A worm tilts a camera pod through this wheel, which must also slip when the pod is knocked.

- Worm: hardened and tempered steel, single start, right-handed, module 0.8, pitch diameter 10 mm. It crosses the wheel's shaft at 90 degrees, 12.2 mm away.
- Reduction: 18 to 1.
- Shaft: 8 mm, smooth here. The wheel turns on it only when it slips.
- Two friction washers, 8.1 mm bore and 12.5 mm outside, grip it from both sides with 170 N. There are 5 mm between them.
- Torque: 0.5 N m at slip. Speed: about 8 turns a minute.
- Backlash: small enough for a steady picture.
- Teeth greased once, in dry gas. The friction washers run dry.
- 300 a year.

Sliding contact with a steel worm calls for a softer, bearing metal, so the wheel is phosphor bronze. It is turned, then hobbed right-handed, like the worm, at the worm's lead angle: atan(0.8 / 10) = 4.6 degrees.

Eighteen teeth of module 0.8 give a pitch diameter of 14.4 mm, which with the 10 mm worm makes the 12.2 mm centre distance. The teeth are plain helical, not hollowed to the worm. The contact is small, but the wheel needn't be set exactly along its shaft.

At slip the teeth carry 0.5 N m / 7.2 mm = 69 N. Over the 5 mm width that bends them to about 56 MPa.

The bore is 8.05 mm, free on the shaft, so only the washers pass torque. The faces are flat and plain for them, and must be kept free of grease: 0.5 N m / (2 x 170 N x 5.15 mm mean radius) takes a friction of 0.29, and greased washers give only about 0.1. Between bore and tooth roots 2.2 mm of metal remains. The teeth are cut 0.08 mm thin for backlash.

CAD program (CadQuery, mm):

```python
"""Worm wheel."""

from math import acos, atan2, cos, degrees, pi, radians, sin, tan
import cadquery as cq

MODULE, BACKLASH = 0.8, 0.08
WORM_D = 10
WORM_WHEEL_TEETH = 18
WORM_WHEEL_W = 5
WORM_HELIX = degrees(atan2(MODULE, WORM_D))
WORM_WHEEL_TWIST = degrees(WORM_WHEEL_W * tan(radians(WORM_HELIX)) / (MODULE * WORM_WHEEL_TEETH / 2))
WORM_WHEEL_BORE = 8.05


def polar(radius, angle):
    return radius * cos(angle), radius * sin(angle)


def tooth_flank(module, teeth, backlash, steps):
    """Radius and half angle of an involute tooth of 20 degrees, from root to tip."""
    pitch_r, pressure = module * teeth / 2, radians(20)
    base, root, tip = pitch_r * cos(pressure), pitch_r - 1.25 * module, pitch_r + module
    start = max(base, root)
    angle = lambda r: (pi * module - 2 * backlash) / 4 / pitch_r + tan(pressure) - pressure - tan(acos(base / r)) + acos(base / r)
    points = [(r, angle(r)) for r in (start + (tip - start) * k / steps for k in range(steps + 1))]
    return ([(root, points[0][1])] if root < base else []) + points


def gear_outline(module, teeth, plane):
    """Involute teeth, the first one on +x."""
    side = tooth_flank(module, teeth, BACKLASH, 5)
    (root, foot), curve = side[0], side[-6:]
    tip, tip_angle = curve[-1]
    outline = cq.Workplane(plane).moveTo(*polar(root, -foot))
    for k in range(teeth):
        at, step = 2 * pi * k / teeth, 2 * pi / teeth
        rising = [polar(r, at - a) for r, a in curve]
        falling = [polar(r, at + a) for r, a in reversed(curve)]
        if len(side) > 6:
            outline = outline.lineTo(*rising[0])
        outline = (
            outline.spline(rising[1:], includeCurrent=True)
            .threePointArc(polar(tip, at), polar(tip, at + tip_angle))
            .spline(falling[1:], includeCurrent=True)
        )
        if len(side) > 6:
            outline = outline.lineTo(*polar(root, at + foot))
        outline = outline.threePointArc(polar(root, at + step / 2), polar(root, at + step - foot))
    return outline.close()


bore = cq.Workplane("XY").circle(WORM_WHEEL_BORE / 2).extrude(WORM_WHEEL_W)

result = (
    gear_outline(MODULE, WORM_WHEEL_TEETH, "XY")
    .twistExtrude(WORM_WHEEL_W, WORM_WHEEL_TWIST)
    .cut(bore)
)
```
